- Purpose: the fixed-end seat of a heavy recoil spring. It also holds the spring compressed before the pack goes into the machine.
- Datum: the face that lies on a bulkhead. The bulkhead has a 72 mm hole on the same axis.
- Spring: 170 mm outside, 86 mm inside, 42 mm wire. It bears 30 mm in front of the datum.
- Tie rod: 42 mm across, slides through. Its nut, 55 mm across flats, pulls from the bulkhead's side, 15 mm behind the datum. A 60 mm shoulder on the rod strikes the other side, 40 mm in front, to end the recoil.
- Room: a channel 180 mm high, give or take 2 mm.
- Force: 114 kN between spring and nut; 159 kN onto the bulkhead in a shock.
- Damp and silt.
- 160 a year.

On the bulkhead the spring merely squeezes the washer. The harder case is the loose pack, when the spring pushes near its rim and the nut holds it near the centre. The lever is about 39 mm, so a cut across the middle carries 114 kN × 39 mm / π = 1.4 kN m. A flange 30 mm thick, less its bore, sees about 80 MPa, which C45 takes easily.

The piece is round and turned from bar. The flange is 164 mm across, which leaves 8 mm to the channel's roof and floor. The wire overhangs it by 3 mm.

A boss 84 mm across and 10 mm high centres the spring from inside, and its end is the stop for the rod's shoulder. On the other side a 70 mm spigot, 15 mm long, is to find the bulkhead's hole, helped by a 3 mm chamfer, because nobody can guide it by hand there. By itself it can miss: chamfer and play catch 4 mm, but a spring that lies on the channel's floor is 5 mm low, and its play on the boss can add 1 mm. A larger chamfer on the spigot is no cure, because the nut goes in first: its corners, 63.5 mm across, have only 4 mm of room all round, and its own bevel is too blunt to lead it in. So the bulkhead's designer is asked for a 6 mm chamfer at 45° on the front edge of its hole, cut before the bulkhead goes into the channel. The mouth is then 84 mm wide and catches nut and spigot up to 10 mm off. It stays inside the spring's 86 mm, so the bulkhead still backs the whole wire, and behind it 6 mm of the spigot's full width sit in the straight hole. The nut bears on the spigot's end.

The 42.5 mm bore lets the rod slide.

The model, in build123d:

```python
"""Reaction washer."""

from build123d import *

LEAD = 1  # lead-in chamfer
BULKHEAD_HOLE = 72
BULKHEAD_PLAY = 2
SEAT_T, SEAT_BOSS, SEAT_BOSS_L, SEAT_SPIGOT_L, SEAT_PLAY = 30, 84, 10, 15, 0.5  # reaction washer; its boss centres the spring
SEAT_D = 164
ROD_TAIL = 42


def half_section(*corners):
    """Half the section of a round piece, from corners (diameter, z), (diameter, z, chamfer) or (diameter, z, 0, radius)."""
    with BuildSketch(Plane.XZ) as section:
        with BuildLine():
            Polyline(*[(d / 2, z) for d, z, *_ in corners], close=True)
        make_face()
        for d, z, *edge in corners:
            if edge:
                corner = section.vertices().sort_by_distance((d / 2, z, 0))[0]
                chamfer(corner, edge[0]) if edge[0] else fillet(corner, edge[1])
    return section.sketch


bore, spigot, top = ROD_TAIL + SEAT_PLAY, BULKHEAD_HOLE - BULKHEAD_PLAY, SEAT_T + SEAT_BOSS_L
with BuildPart() as washer:
    revolve(half_section((bore, -SEAT_SPIGOT_L), (spigot, -SEAT_SPIGOT_L, 3 * LEAD), (spigot, 0), (SEAT_D, 0, LEAD), (SEAT_D, SEAT_T, LEAD), (SEAT_BOSS, SEAT_T), (SEAT_BOSS, top, LEAD),
                         (bore, top, LEAD)), Axis.Z)

result = washer.part
```
